Please design a short shaft that carries the tilt drive across a robot's wrist, from a mitre gear at one end to a spur gear at the other.

All positions are along the shaft from the point where the mitre gears' axes cross:
- Mitre gear: 33 to 66 mm, bore 20, keyway 6 wide. Tooth force 950 N at 35 mm.
- A separate spacer ring: 66 to 75 mm.
- Two ball bearings 20 x 42 x 12: at 75 to 87 and 153 to 165 mm. Their inner rings measure 27 mm outside.
- Spur gear: 167 to 183 mm, bore 20, keyway 6 wide.

Nothing may come closer than 30 mm to the crossing point. Between the bearings the housing is 37 mm wide inside. Peak torque is 32 N m, speed up to 2,200 rpm, reversing all day in oil. 300 a year.

Both gears and both bearings have a 20 mm bore, so both ends are 20 mm and a thicker middle gives the bearings their shoulders. That middle is 25 mm from 87 to 153 mm: high enough to locate the inner rings, and below their 27 mm, so it can't touch the outer ones.

The mitre gear overhangs. Its 950 N act 46 mm from the bearing's middle, which gives 44 N m and 56 MPa in 20 mm. The load reverses with every turn and there are keyseats, so I use 42CrMo4.

The seats are ground to 20.012 for tight bearings and gears. Two keyseats, 14 x 6 and 3.5 deep, are centred at 50 and 174.5 mm, inside the gears' hubs. At 32 N m each key presses with 3,200 N. The shaft runs from 34 to 183 mm, flush with the spur gear, and has chamfered ends. It is turned from bar in a collet.

The part in CadQuery (millimetres):

```python
"""A5 cross shaft."""

import cadquery as cq

KEYWAY = 6  # DIN 6885-1, width
LEAD = 0.8  # lead-in chamfers
KEY_LENGTH, KEY_DEPTH = 14, 3.5  # length, depth of the seat
SEAT_D = 20.012

# steps and keys, from the apex of the mitre gears
START, COLLAR_START, COLLAR_END, END = 34, 87, 153, 183
COLLAR_D = 25
KEYS_AT = (50, 174.5)

shaft = (
    cq.Workplane("XY", origin=(0, 0, START))
    .circle(SEAT_D / 2)
    .extrude(END - START)
    .faces("<Z or >Z")
    .edges()
    .chamfer(LEAD)
)
collar = (
    cq.Workplane("XY", origin=(0, 0, COLLAR_START))
    .circle(COLLAR_D / 2)
    .extrude(COLLAR_END - COLLAR_START)
)
keyseats = (
    cq.Workplane("YZ", origin=(20 / 2 - KEY_DEPTH, 0, 0))
    .pushPoints([(0, at) for at in KEYS_AT])
    .slot2D(KEY_LENGTH, KEYWAY, 90)
    .extrude(10)
)

result = shaft.union(collar).cut(keyseats)
```
